In the floor of a helicopter's truss, a cross member holds the foot of the upright plate that carries the drive motor. It spans two side frames whose inner faces are 670 mm apart at its axis and lean inward by 10° toward the top; the plate lies against its rear face and is held by two M8 bolts, fore and aft, 110 mm each side of the middle at axis height. Belt pull and motor torque load the two bolts together with up to 1.2 kN fore and aft and 1.4 kN along the member, a floor sheet rests on its top 12.5 mm above the axis, and ten are made a year for outdoor use.

The floor's height fixes the top at 12.5 mm above the axis, so a 25 mm square tube fits, and its flat rear face seats the plate. It is S355 with a 1.5 mm wall, sawn, welded between the frames and painted.

Both ends are mitred by 10° to meet the leaning frames. The length is 670 mm on the axis.

A bolt tightened across a thin tube would crush it. The two cross holes are therefore 12.2 mm, to take 12 mm sleeves that are welded in and bear the clamping force. These holes cut the walls that bending loads most. Counting nothing for the sleeves or for the stiffness of the welded ends, 0.6 kN × 225 mm = 135 N m on 0.59 cm³ gives about 230 MPa. The 1.4 kN along the member is shared by both ends and acts at the rear face, 12.5 mm off the axis; it adds 7 MPa of direct stress and 10 MPa of bending. The total of about 245 MPa is below the 355 MPa yield. The holes are drilled in a jig, since they must match the plate.

CAD program (FreeCAD, mm):

```python
"""Motor cross tube. X runs along its axis from the starboard end, Y points down and Z aft."""

import math
import FreeCAD as App
import Part
from FreeCAD import Vector

SIDES = (1, -1)
BAR = 25
FLOOR_HALF = 335
LEAN = 10
PLATE_BOLT_X = 110
WALL = 1.5
CRUSH_HOLE = 12 + 0.2

length = 2 * FLOOR_HALF
spare = 80


def tan(angle):
    return math.tan(math.radians(angle))


def rounded_bar(size, r):
    bar = Part.makeBox(length + 2 * spare, size, size, Vector(-spare, -size / 2, -size / 2))
    return bar.makeFillet(r, [e for e in bar.Edges if e.Length > length])


stock = rounded_bar(BAR, 1.5 * WALL).cut(rounded_bar(BAR - 2 * WALL, 0.5 * WALL))

# The mitres
lean = BAR * tan(LEAN)
outline = Part.makePolygon([
    Vector(lean, -BAR, -BAR),
    Vector(length - lean, -BAR, -BAR),
    Vector(length + lean, BAR, -BAR),
    Vector(-lean, BAR, -BAR),
    Vector(lean, -BAR, -BAR),
])
member = stock.common(Part.Face(outline).extrude(Vector(0, 0, 2 * BAR)))

# Holes for the crush tubes
holes = [
    Part.makeCylinder(CRUSH_HOLE / 2, 2 * BAR, Vector(length / 2 + side * PLATE_BOLT_X, 0, -BAR))
    for side in SIDES
]

result = member.cut(holes)
Part.show(result)
```
